This piece carries a small servo motor on its machine and holds the front bearing. Datum: mounting face and shaft axis; distances in mm rearward, angles from the cable side, clockwise seen from the front.
- Machine: 80 square, pilot 70 h7 × 3 high, four 7 holes on a 90 circle at 45°.
- Bearing 35 × 11, fitted from the front, from −0.5 to 10.5; 420 N radial, 100 N axial.
- Bearing cover: 48.5 across, rim at 1.2, three M2.5 × 6 screws at radius 21.8, 0/120/240°.
- Stator frame: joint at 11.5, bore 70 × 3.6 deep, its first 1.5 opened to 71.55 for an O-ring 70 × 1 that seals on the spigot; outline 80 across, corners cut back to 25.5 (R8.5 inside, R2 outside); dowel 2.5 at radius 38.7, 195°, standing out 3.
- Four M3 tie screws from behind, radius 41.5, at 30° and every 90°, tips at 4.7.
- Potted windings: radius 18 to 33, from 10.5; inside radius 21, from 12.7.
- Joint prised open opposite the cables.
- 20,000 a year.

The bearing seat, pilot and rear spigot must share one axis, while the rest is hollows and bosses. I die-cast it in A380 with 0.5 mm of stock on the fitted faces, and turn those.

The bearing enters against a shoulder at 10.5. Its boss keeps at least 3 mm of wall, and 420 N over 35 × 8.1 mm of contact is only 1.5 N/mm². The boss ends at 12.2, half a millimetre short of the resin. Six ribs tie it to the rim across the hollow.

The cover's threads are blind, in bosses that rise to 9.7, so they open no way into the motor. The tie screws' threads go right through, and hold 6.8 mm of screw. The dowel hole is 0.2 mm loose: the spigot centres, the dowel only clocks. Cores from the joint face lighten the thick lobes. A slot 7 × 0.8 mm takes the lever.

The part in build123d (millimetres):

```python
"""Front flange."""

import functools
import math
from build123d import *

BODY = 80  # across the flats of flange and body
LOBE, LOBE_R, RELIEF_R = 25.5, 2, 8.5  # the corners are cut back for a key on the mounting bolts
FRAME_AT = 11.5
DRAFT_OUT = 1.3
DRAFT_IN = 3
STOCK = 0.5  # on cast faces that are machined
ROOT = 0.6  # fillet at the roots of cast ribs, bosses and spigots
LEAD = 0.4  # lead-in chamfers
SPIGOT_PLAY = 0.01  # H7/j6 at both ends of the frame: the mounting face runs true to the shaft within 0.03 as drawn
PRY_W, PRY_H, PRY_DEEP = 7, 0.8, 2  # a slot for a lever in the joint with the frame, on the side away from the cables
FLANGE_T, FLANGE_R = 8, 6
PILOT_D, PILOT_H = 70, 3
BOLT_D, BOLT_CIRCLE = 7, 90
RECESS_D, RECESS_AT = 49, 1.4
TIE_R = 41.5
TIE_ANGLE = 30
TIE_SINK = 3.6  # countersink of the tie screws' threads
FLANGE_CORES = [(36, 14.5, 4), (13.5, 36.2, 4), (21, 35, 5.6), (31.3, 22.6, 2.8)]  # x, y and size in each quarter
FRONT_SPIGOT_D, FRONT_SPIGOT_H = 70, 3.5
POCKET_D, POCKET_AT = 66.8, 4  # room for the coil ends
FRONT_BOSS_D, FRONT_BOSS_AT, FRONT_LIP_D, CAP_BOSS_AT = 41, 12.2, 30, 9.7
RIB, BOSS_D = 2, 6.5  # ribs and screw bosses of the castings
DOWEL_D, DOWEL_L, DOWEL_R, DOWEL_ANGLE = 2.5, 6, 38.7, 195  # clocks the flange on the frame
FRONT_BEARING, FRONT_BEARING_AT = (15, 35, 11, 21.4, 0.6), -0.5  # 6202: it takes 420 N of the rated side load, and lasts 30000 h at 3000 rpm with the thrust
CAP_SCREW_R = 21.8


def polar(r, angle):
    return r * math.cos(math.radians(angle)), r * math.sin(math.radians(angle))


def circle_of(r, count, first=0):
    return [polar(r, first + k * 360 / count) for k in range(count)]


def lean(depth, angle):
    return depth * math.tan(math.radians(angle))


def section(points, radii=None):
    """Half a section through (r, z) points, to revolve; radii rounds the corners, by their index."""
    with BuildSketch(Plane.XZ) as half:
        Polygon(*points, align=None)
        for k, radius in (radii or {}).items():
            fillet(half.vertices().sort_by_distance((*points[k], 0))[0], radius)
    return half.sketch


def blind_hole(d, depth, drill_d, drill_depth):
    """Section of a tapped or reamed hole that runs from z = 0 toward +z, with its drill's point."""
    point = drill_depth + lean(drill_d / 2, 31)
    return section([(0, 0), (d / 2, 0), (d / 2, depth), (drill_d / 2, depth), (drill_d / 2, drill_depth), (0, point)])


def body_outline(z=0):
    with BuildSketch(Plane.XY.offset(z)) as outline:
        Rectangle(BODY, 2 * LOBE)
        Rectangle(2 * LOBE, BODY)
        corners = outline.vertices().group_by(lambda v: round(math.hypot(v.X, v.Y)))
        fillet(corners[0], RELIEF_R)
        fillet([v for v in outline.vertices() if math.hypot(v.X, v.Y) > math.hypot(BODY / 2, LOBE) - 0.1], LOBE_R)
    return outline.sketch


TIES = circle_of(TIE_R, 4, TIE_ANGLE)
CAP_SCREWS = circle_of(CAP_SCREW_R, 3)
DOWEL = polar(DOWEL_R, DOWEL_ANGLE)
FRONT_SEAT_AT = FRONT_BEARING_AT + FRONT_BEARING[2]
DOWEL_HOLE = (DOWEL_D + 0.2, DOWEL_L / 2 + 0.5)
CAP_THREAD = (2.5, 5.8, 2.05, 6.6)  # size and depth of the thread, then of its core hole


def drilled(d, depth):
    return section([(0, 0), (d / 2, 0), (d / 2, depth), (0, depth + lean(d / 2, 31))])


def cast_spigots(length, front_d, front_h, rear_d, rear_h):
    """Section of the spigots on both faces of a casting, with their stock, draft and root fillets."""
    front, rear, face = front_d / 2 + STOCK, rear_d / 2 + STOCK, length + STOCK
    return section([(0, -front_h), (front - lean(front_h, DRAFT_IN), -front_h), (front, -STOCK), (front + 1, -STOCK),
                    (rear + 1, face), (rear, face), (rear - lean(rear_h, DRAFT_IN), length + rear_h), (0, length + rear_h)], {2: ROOT, 5: ROOT})


def pry_slot(z):
    with BuildSketch(Plane.XY.offset(z)) as slot:
        with Locations((-BODY / 2, 0)):
            RectangleRounded(2 * PRY_DEEP, PRY_W, 1)
    return slot.sketch


@functools.cache
def flange_casting():
    """The die casting, parted at the stock of the mounting face."""
    end, bore = FRAME_AT + FRONT_SPIGOT_H, FRONT_BEARING[1] / 2 - STOCK
    with BuildPart() as casting:
        with BuildSketch(Plane.XY.offset(-STOCK)):
            RectangleRounded(BODY, BODY, FLANGE_R)
        extrude(amount=FLANGE_T + STOCK, taper=DRAFT_OUT)
        extrude(body_outline(-STOCK), amount=FRAME_AT + 2 * STOCK, taper=DRAFT_OUT)
        revolve(cast_spigots(FRAME_AT, PILOT_D, PILOT_H, FRONT_SPIGOT_D, FRONT_SPIGOT_H), Axis.Z)
        # room for the coil ends, round the bearing boss
        revolve(section([(0, FRONT_BOSS_AT), (FRONT_BOSS_D / 2, FRONT_BOSS_AT), (FRONT_BOSS_D / 2 + lean(FRONT_BOSS_AT - POCKET_AT, DRAFT_IN), POCKET_AT), (RECESS_D / 2 + 1, POCKET_AT),
                         (RECESS_D / 2 + 4, POCKET_AT - 2), (POCKET_D / 2 - 0.5, POCKET_AT - 2), (POCKET_D / 2, end), (0, end)], {2: 1, 3: 2, 4: 2, 5: 1.5}), Axis.Z, mode=Mode.SUBTRACT)
        with BuildSketch(Plane.XY.offset(POCKET_AT - 2.5)):
            with PolarLocations((FRONT_BOSS_D + POCKET_D) / 4, 6):
                Rectangle((POCKET_D - FRONT_BOSS_D) / 2 + 2, RIB + 0.6)
        extrude(amount=6, taper=DRAFT_IN)
        fillet(casting.edges(Select.NEW), ROOT)
        with BuildSketch(Plane.XY.offset(POCKET_AT - 1)):
            with Locations(*CAP_SCREWS):
                Circle(BOSS_D / 2 + 0.3)
        extrude(amount=CAP_BOSS_AT - POCKET_AT + 1, taper=DRAFT_IN)
        fillet(casting.edges(Select.NEW), ROOT)
        # recess, bearing seat and shaft way
        revolve(section([(0, -PILOT_H), (RECESS_D / 2 - STOCK + 0.2, -PILOT_H), (RECESS_D / 2 - STOCK, RECESS_AT - STOCK), (bore + 0.2, RECESS_AT - STOCK),
                         (bore - 0.15, FRONT_SEAT_AT - STOCK), (FRONT_LIP_D / 2 + 0.15, FRONT_SEAT_AT - STOCK), (FRONT_LIP_D / 2, FRONT_BOSS_AT), (0, FRONT_BOSS_AT)],
                        {2: ROOT, 4: ROOT}), Axis.Z, mode=Mode.SUBTRACT)
        with BuildSketch(Plane.XY.offset(-STOCK)):
            with PolarLocations(BOLT_CIRCLE / 2, 4, 45):
                Circle(BOLT_D / 2)
        extrude(amount=FLANGE_T + STOCK, taper=-2, mode=Mode.SUBTRACT)
        # the lobes are cored out from the joint face
        with BuildSketch(Plane.XY.offset(FRAME_AT + STOCK)):
            with PolarLocations(0, 4):
                for x, y, d in FLANGE_CORES:
                    with Locations((x, y)):
                        Circle(d / 2)
        extrude(amount=-FLANGE_T - 1, taper=2, mode=Mode.SUBTRACT)
        fillet(casting.edges(Select.LAST).group_by(Axis.Z)[0], ROOT)
        extrude(pry_slot(FRAME_AT - PRY_H), amount=PRY_H + STOCK, taper=-2 * DRAFT_IN, mode=Mode.SUBTRACT)
    return casting.part


FLANGE_PILOT = [(PILOT_D / 2 - 0.01 - 0.2, -PILOT_H), (PILOT_D / 2 - 0.01, 0.2 - PILOT_H), (PILOT_D / 2 - 0.01, 0), (BODY * 0.7, 0)]
FLANGE_SEAT = [(RECESS_D / 2 + LEAD, -PILOT_H), (RECESS_D / 2, LEAD - PILOT_H), (RECESS_D / 2, RECESS_AT), (FRONT_BEARING[1] / 2 + LEAD, RECESS_AT),
               (FRONT_BEARING[1] / 2, RECESS_AT + LEAD), (FRONT_BEARING[1] / 2, FRONT_SEAT_AT), (FRONT_LIP_D / 2 - 0.5, FRONT_SEAT_AT)]
FRONT_SPIGOT_R = (FRONT_SPIGOT_D - SPIGOT_PLAY) / 2
FLANGE_SPIGOT = [(FRONT_SPIGOT_R - LEAD, FRAME_AT + FRONT_SPIGOT_H), (FRONT_SPIGOT_R, FRAME_AT + FRONT_SPIGOT_H - LEAD), (FRONT_SPIGOT_R, FRAME_AT), (BODY * 0.6, FRAME_AT)]


def outside(path):
    """What a turning tool takes off beyond a path that starts on an end face."""
    return section([*path, (path[-1][0], path[0][1])])


def inside(path):
    """What a boring bar takes out within a path."""
    return section([(0, path[0][1]), *path, (0, path[-1][1])])


casting = flange_casting()
with BuildPart() as flange:
    add(casting)
    for cut in outside(FLANGE_PILOT), inside(FLANGE_SEAT), outside(FLANGE_SPIGOT):
        revolve(cut, Axis.Z, mode=Mode.SUBTRACT)
    with Locations(Plane.XY.reverse()), Locations(*[(x, -y) for x, y in TIES]):
        CounterSinkHole(1.5, TIE_SINK / 2, FRAME_AT, 90)
    for place in CAP_SCREWS:
        revolve(Pos(*place, RECESS_AT) * blind_hole(*CAP_THREAD), Axis(place, (0, 0, 1)), mode=Mode.SUBTRACT)
    revolve(Pos(*DOWEL, FRAME_AT) * Rot(180, 0, 0) * drilled(*DOWEL_HOLE), Axis(DOWEL, (0, 0, 1)), mode=Mode.SUBTRACT)

result = flange.part
```
